This is the right wall, as seen from the front, of a small toy robot's box-shaped body. Positions are from the wall's middle.

- Floor and roof are 3 mm thick, with inner faces 52 mm apart. Their ends have open notches for fingers 5 mm wide, centred 5 mm ahead of and behind the middle.
- Front and back plates lie against the wall's edges, 32 mm apart.
- Two shoulder plates, 3 mm thick, enter from outside with tabs 10 mm high. They are centred 9 mm up, 3.5 mm ahead of and behind the middle.
- An inner plate, 3 mm thick, has a tab 7 mm high, centred 7.5 mm ahead and 12.5 mm down.
- Every tab is long enough for 3 mm of wall and should end flush.
- The roof presses down with up to 25 N.
- Children push it together indoors, without glue.
- 5,000 a year.

The tabs allow 3 mm of wall, so I use 3 mm plywood. Laser cutting makes the narrow slots and the outline in one pass, without tooling.

The plate is 32 x 52 mm, with two 5 mm fingers above and two below that fill the thickness of roof and floor. Their corners are chamfered 0.3 mm so that a child can start them. Beside the fingers, 22 mm of edge carries the roof: 25 / (22 x 3) = 0.4 MPa.

The three slots are 2.92 mm wide for 3 mm tabs. A rounded nib at each end bites 0.2 mm into the tab, which holds it without glue even if the cut varies a little. The two shoulder slots leave a web of 4.1 mm between them. The inner plate's slot stays 7 mm from the front edge.

CAD program (CadQuery, mm):

```python
"""Body side, drawn flat with its outer face up: its top is toward +y and its front toward -x. Origin: middle of the inner face."""

import cadquery as cq

T = 3  # slots follow the sheet, as measured for each batch
PRESS = 0.08  # a slot is this much narrower than the sheet
LEAD_IN = 0.3
NIB_R, NIB_H, NIB_BITE = 0.8, 0.3, 0.2  # a crush nib at each end of a slot holds the tab, however the cut scatters
FINGER = 5
WASHER_GAP = 1
CHEST_H = 64
CHEST_Z = 54
DEPTH = 32  # between the front and back plates
RIM = 3  # chest and back stand proud of the box
INNER_H = CHEST_H - 2 * RIM - 2 * T
BASKET_H = 4.3
GASKET_GAP = 2.7
PLATE_Y = -DEPTH / 2 + GASKET_GAP + BASKET_H + T / 2
PLATE_TAB, PLATE_TAB_Z = 7, 41.5
SHOULDER_Z = 63
CHEEK_TAB = 10
CHEEK_Y = T + WASHER_GAP / 2


def tongue(length, width):
    """A tab along x, with a lead-in at each corner."""
    return cq.Workplane("XY").rect(length, width).extrude(T).edges("|Z").chamfer(LEAD_IN)


def slot(width):
    """The slot for a tab of that width, along x, with a nib at each end."""
    nibs = (
        cq.Workplane("XY")
        .rarray(width + 2 * (NIB_R - NIB_BITE), 1, 2, 1)
        .circle(NIB_R)
        .extrude(T)
    )
    return cq.Workplane("XY").rect(width + 2 * NIB_H, T - PRESS).extrude(T).cut(nibs)


def wall(height):
    """A side wall with two fingers above and two below."""
    finger = tongue(height, FINGER).rotate((0, 0, 0), (0, 0, 1), 90)
    return (
        cq.Workplane("XY")
        .rect(DEPTH, height - 2 * T)
        .extrude(T)
        .union(finger.translate((-FINGER, 0, 0)))
        .union(finger.translate((FINGER, 0, 0)))
    )


plate_slot = slot(PLATE_TAB).rotate((0, 0, 0), (0, 0, 1), 90)
cheek_slot = slot(CHEEK_TAB).rotate((0, 0, 0), (0, 0, 1), 90)

result = (
    wall(INNER_H + 2 * T)
    .cut(plate_slot.translate((PLATE_Y, PLATE_TAB_Z - CHEST_Z, 0)))
    .cut(cheek_slot.translate((-CHEEK_Y, SHOULDER_Z - CHEST_Z, 0)))
    .cut(cheek_slot.translate((CHEEK_Y, SHOULDER_Z - CHEST_Z, 0)))
)
```
